An encoder rides on a motor's shaft on its own bearings, and something must stop its housing from turning while letting it follow the shaft's run-out and heat growth in every other direction. All fixing points lie in one plane about the shaft's axis: two M3 threads in the encoder's housing, 23 mm above and below, and two M3 threads on fixed posts, 30.5 mm to the left and right; a boss of 20 mm diameter stands in the middle, and a cover leaves a 70 mm round room. The housing needs 4 degrees of adjustment each way, there must be no play once it is tightened, and 20,000 are wanted a year.

Play-free and soft in all ways but one suggests a flat spring, stamped from 0.3 mm stainless 301. One stroke of the die can punch all its holes and slots together, so they stay true to each other.

The middle is a 43 mm square plate with a 24 mm hole, 2 mm clear of the boss all round. Two ears reach the posts and two lugs reach the housing. A 35 mm slit behind each one leaves it hanging on two links, 1.2 mm wide and 12 to 14 mm long.

The links lie across the radius. Turning loads them along their length, where a 12 mm link has a stiffness of 193,000 x 0.36 / 12 = 5.8 kN/mm. Sideways and axially they simply bend. The ears' pair gives left and right, the lugs' pair up and down.

The ears have slots 3.4 mm wide whose centres run 2.1 mm each way, which is 4 degrees at 30.5 mm. They reach 34 mm out, inside the 35 mm radius of the room.

CAD program (build123d, mm):

```python
"""Encoder tether. Each ear and lug hangs on the middle plate by two links: they are stiff along their length, against turning, and give to the shaft's run-out and growth."""

import math
from build123d import *

CLEAR = {2: 2.4, 2.5: 2.9, 3: 3.4, 4: 4.5}  # clearance holes by thread
TETHER_T = 0.3
TETHER_SIDE = 43
TETHER_HOLE = 24
TETHER_LINK = 1.2
TETHER_SLIT = (35, 1.5)
TETHER_R = 2.5
LUG_R = 23  # the tether's two lugs are screwed to the housing
LUG_ANGLES = [90, 270]
LUG_SIZE = (7, 26.5)  # width, reach
EAR_R = 30.5  # and its two ears to the fixed posts
EAR_ANGLES = [0, 180]
EAR_SIZE = (11, 34)  # width, reach
PHASING = 4  # degrees each way that the ears' slots allow


def polar(r, angle):
    return r * math.cos(math.radians(angle)), r * math.sin(math.radians(angle))


def on_circle(d, angles):
    return [polar(d / 2, a) for a in angles]


def lean(height, angle):
    """How far a line at that angle strays sideways over that height."""
    return height * math.tan(math.radians(angle))


def turned(x, y, angle):
    return tuple(Vector(x, y).rotate(Axis.Z, angle))[:2]


def tether_outline():
    """(x, y, corner radius) round a square with an ear on each x side and a lug on each y side."""
    half, (ear_w, ear), (lug_w, lug), r = TETHER_SIDE / 2, EAR_SIZE, LUG_SIZE, TETHER_R
    quarter = [(ear, ear_w / 2, r), (half, ear_w / 2, 1), (half, half, r), (lug_w / 2, half, 1), (lug_w / 2, lug, r)]
    upper = [*quarter, *[(-x, y, r) for x, y, r in reversed(quarter)]]
    return [*upper, *[(-x, -y, r) for x, y, r in upper]]


def tether_slots():
    """(width, one centre, the other): four slits that free the links, and the ears' two phasing slots."""
    (length, width), trim = TETHER_SLIT, lean(EAR_R, PHASING)
    x, y = TETHER_SIDE / 2 - TETHER_LINK - width / 2, (length - width) / 2
    return [*[(width, turned(x, -y, a), turned(x, y, a)) for a in EAR_ANGLES + LUG_ANGLES],
            *[(CLEAR[3], turned(EAR_R, -trim, a), turned(EAR_R, trim, a)) for a in EAR_ANGLES]]


with BuildPart() as tether:
    with BuildSketch() as flat:
        Polygon(*[p[:2] for p in tether_outline()], align=None)
        for x, y, r in tether_outline():
            fillet(flat.vertices().sort_by_distance((x, y))[0], r)
        Circle(TETHER_HOLE / 2, mode=Mode.SUBTRACT)
        for width, a, b in tether_slots():
            SlotCenterPoint((Vector(a) + Vector(b)) / 2, b, width, mode=Mode.SUBTRACT)
        with Locations(*on_circle(2 * LUG_R, LUG_ANGLES)):
            Circle(CLEAR[3] / 2, mode=Mode.SUBTRACT)
    extrude(amount=TETHER_T)

result = tether.part
```
